This piece carries a toy quadcopter's propeller on its steel shaft and lets a parent change the propeller with a small screwdriver. Heights start at the top of the upper bearing bush. The shaft stands 14.4 mm out of it: ground to 1.96 mm up to 7.1 mm, then tapering to a knurled 1.8 mm from 7.4 mm on. These heights hold in the middle of the shaft's 0.2 mm end float; there the piece must stay 0.1 mm off the bush, and without lift it rests on it. Up to 5.4 mm it turns inside a fixed tower of 4.2 mm bore. The propeller's hub starts at 5.9 mm and is clamped at 19.4 mm by a 1.4 x 5 mm screw through its 1 mm floor. Torque peaks at 10 mN·m, lift is 0.42 N, and a crash can push 15 N sideways at 23.4 mm. Yearly need: 400,000.

I mould a slim peg in acetal, which is tough, grips the shaft and slides on bronze until there is lift. It is 19.3 mm long and tapers from 3.9 to 3.5 mm, so it leaves the mould easily and the propeller lifts off without sticking.

The bore follows the shaft's two diameters, each 0.04 mm under size, and leaves walls of 0.9 to 1 mm. The first 7 mm on the ground part keeps the peg straight; the knurl above it takes the torque.

The drive flat takes up the top 4.5 mm and lies about 1.3 mm from the axis. It starts just above the shaft's end, so it doesn't thin the wall round the press fit. There the crash gives 15 x 8.5 = 128 N·mm on about 3.75 mm³, or 34 MPa, roughly half of what acetal stands. A 1.1 mm hole from the top takes the screw, which reaches 4 mm in.

The part in CadQuery (millimetres):

```python
"""Propeller adaptor. It stands with its foot on z = 0, which is 0.1 mm above the top of the upper bush.
SHAFT_Z, TUBE_TOP, ADAPTOR_Z and ADAPTOR_TOP are heights from a level 9.6 mm below the top of that bush."""

import math
import cadquery as cq

DRAFT = 1
SMALL_SCREW = dict(d=1.4, head=2.7, high=1.16, pilot=1.1, clear=1.6, boss=3.0, bore=3.0)
END_FLOAT = 0.1  # at each end, set by a shim while the adaptor is pressed on
SHAFT_Z, SHAFT_L, SHAFT_D, PRESS = -11, 35, 1.96, 0.04  # hardened; one ground diameter runs through both bushes and on into the adaptor
SHAFT_END_D = 1.8
SHAFT_END_L = 7
TUBE_TOP = 9.6
ADAPTOR_Z, ADAPTOR_TOP, ADAPTOR_D, ADAPTOR_TOP_D, ADAPTOR_FLAT, ADAPTOR_FLAT_L = TUBE_TOP + END_FLOAT, 29, 3.9, 3.5, 1.35, 4.5


def slab(x0, x1, y0, y1, z0, z1, draft=0):
    """A rib, tab or pocket of that plan at z0, widening by its draft toward z1."""
    grow = 2 * abs(z1 - z0) * math.tan(math.radians(draft))
    return (
        cq.Workplane("XY", origin=((x0 + x1) / 2, (y0 + y1) / 2, z0))
        .rect(abs(x1 - x0), abs(y1 - y0))
        .workplane(offset=z1 - z0)
        .rect(abs(x1 - x0) + grow, abs(y1 - y0) + grow)
        .loft(ruled=True)
    )


ADAPTOR_BORE_L = SHAFT_Z + SHAFT_L - ADAPTOR_Z


def adaptor_body(play):
    """The tapered peg with its drive flat that the propeller sits on."""
    length = ADAPTOR_TOP - ADAPTOR_Z
    peg = (
        cq.Workplane("XZ")
        .polyline([(0, 0), (ADAPTOR_D / 2 + play, 0), (ADAPTOR_TOP_D / 2 + play, length), (0, length)])
        .close()
        .revolve(360, (0, 0, 0), (0, 1, 0))
    )
    return peg.cut(slab(ADAPTOR_FLAT + play, ADAPTOR_D, -ADAPTOR_D, ADAPTOR_D, length - ADAPTOR_FLAT_L - 4 * play + (0.6 if play else 0), length, DRAFT))


adaptor = (
    adaptor_body(0)
    .faces(">Z").edges().chamfer(0.2)
    .faces("<Z").workplane()
    .cskHole(SHAFT_D - PRESS, SHAFT_D + 0.4, 90, ADAPTOR_BORE_L - SHAFT_END_L)
    .faces("<Z").workplane()
    .hole(SHAFT_END_D - PRESS, ADAPTOR_BORE_L)
    .faces(">Z").workplane()
    .hole(SMALL_SCREW["pilot"])
)

result = adaptor
```
